Four motor cables, 4 to 6 mm thick, pass through the middle of a hollow, greased gear unit in a robot's forearm. A guide must keep them off the spinning parts and the grease off them.

Measure from the front face of the output ring's floor, backwards:
- 0 to 11.5: the ring's bore, Ø25, with three M3 threads on Ø35. The guide turns with this ring. Other screw heads leave a free circle of Ø50 in front.
- 13 to 79: gear parts with a Ø29 bore, spinning at up to 1,800 rpm.
- 91: the lip of a fixed shaft seal for Ø25.
- 95: the inner end of a cable gland.

The guide turns ±135° at up to 217°/s against the seal. The cables twist inside it. We build 300 arms a year.

The Ø29 bore outside and the cables inside leave little room, so this is a thin steel tube: Ø25 outside, Ø20 inside. The wall is 2.5 mm and the gap to the spinning parts 2 mm. It is drilled and turned from C45 bar. At 36 rpm the seal rubs at under 0.05 m/s, so I leave the steel unhardened. But turning leaves a fine spiral, which wears the lip and can carry grease past it. The last 10 mm of the outside are therefore also plunge-ground, to Ra 0.2 to 0.8 µm.

The tube reaches 94 back, 3 mm past the seal's lip and 1 mm short of the gland. A chamfer on its end lets it slip into the lip without cutting it. The usual 45° is too steep for a lip that faces the oncoming tube, so this one lies at 30° to the axis: 1 mm deep and 1.75 mm long. The full Ø25 still runs about 1 mm past the lip.

At the front a Ø44 flange, 4 thick, takes three M3 screws and stays inside the free circle. The tube is centred by the ring's Ø25 bore, with 0.03 mm of play. In so short a bore that alone would let it lean by about 0.2 mm at the far seal; the flange, screwed flat on the ring's floor, keeps it square. The cables twist over the bore's front edge, so that has a 1.5 mm chamfer.

Left dry, this front joint would leak. Grease would creep through the play and under the flange, and along the M3 threads, which run right through the ring. So the flange's back gets an unbroken ring of liquid flange sealant between bore and screws, and the screws go in with thread lock.

The part in CadQuery (millimetres):

```python
"""J4 cable tube, the guide. The tube's z = 0 is the front face of the ring's floor and z runs forward, so the brief's distances backwards are negative here. The tube takes only its screw spots from the ring."""

import cadquery as cq

CLEAR = {3: 3.4}
FIT = 0.03  # a pilot is this much under its seat

RING_TUBE_TAPS = (35, 3)  # circle, count

# The end leads into the seal's lip at 30 degrees to the axis. The last 10 of the outside are plunge-ground, to Ra 0.2 to 0.8
# The flange's back goes on with liquid sealant between bore and screws, and the screws with thread lock
J4_TUBE = [(20, -94), (23 - FIT, -94), (25 - FIT, -92.25), (25 - FIT, 0), (44, 0), (44, 4), (20, 4)]

circle, count = RING_TUBE_TAPS

result = (
    cq.Workplane("XZ")
    .polyline([(d / 2, z) for d, z in J4_TUBE])
    .close()
    .revolve(360, (0, 0, 0), (0, 1, 0))
    # both rims of the flange
    .edges(cq.selectors.RadiusNthSelector(-1))
    .chamfer(0.5)
    # the bore's mouths, back and front
    .faces("<Z")
    .edges(cq.selectors.RadiusNthSelector(0))
    .chamfer(0.6)
    .faces(">Z")
    .edges(cq.selectors.RadiusNthSelector(0))
    .chamfer(1.5)
    # screw holes in the flange
    .faces(">Z")
    .workplane(origin=(0, 0, 4))
    .polarArray(circle / 2, 0, 360, count)
    .hole(CLEAR[3])
)
```
